This fixed axle carries one track roller between two frame plates, each 4.76 mm thick, with outer faces 106 mm apart. The roller's two bearings have 17 mm bores and are centred 26 mm either side of the middle; they must slide on by hand. The axle goes into open slots 17.5 mm wide in the plates. At each end a 5 mm washer and an M12 locknut, 14.4 mm high, clamp plates, spacers and inner rings together. With the carrier balanced on an edge, the roller bears 3.63 kN. It works in mud and water, and 3000 are needed a year.

Each plate takes half of the 3.63 kN, about 24 mm from the nearer bearing's middle. On a 17 mm axle that is 1815 x 24 / 482 = 90 MPa, easy for C45, which also makes a sound thread.

It is turned from bar, threaded at both ends and ground to 16.965 mm. Zinc 0.005 to 0.008 mm thick then brings it to the 16.98 mm of the model, a slip fit in the bearings; ground to 16.98 mm before plating, it could bind in them. One diameter runs from slot to slot, so any bearing or spacer goes on from either end.

The thick part is 103 mm long and stops 1.5 mm inside each plate's outer face. If it reached the face or beyond, the washers would pinch the axle and leave the plates loose. The M12 ends stand 21 mm out of the plates: 19.4 for washer and nut, and a little thread to show that the nut's insert is fully engaged. Zinc plating holds off rust.

The model, in build123d:

```python
"""Roller axle."""

from build123d import *

SLIP = 0.02
THREAD_LEAD = 1.2
BREAK = 0.4
ROLLER_BEARING = (17, 40, 12, 24.4)  # 6203-2RS: bore, outside, width, inner ring's land
FRAME_W = 106
AXLE_THREAD, AXLE_OUT, AXLE_SHORT = 12, 21, 1.5  # an axle's body ends AXLE_SHORT inside each plate


def ends(edges):
    """The lowest and the highest of them."""
    levels = edges.group_by(Axis.Z)
    return levels[0] + levels[-1]


d = ROLLER_BEARING[0]
across = FRAME_W

with BuildPart() as pin:
    Cylinder((d - SLIP) / 2, across - 2 * AXLE_SHORT)
    chamfer(ends(pin.edges()), BREAK)
    Cylinder(AXLE_THREAD / 2, across + 2 * AXLE_OUT)
    chamfer(ends(pin.edges()), THREAD_LEAD)

result = pin.part
```
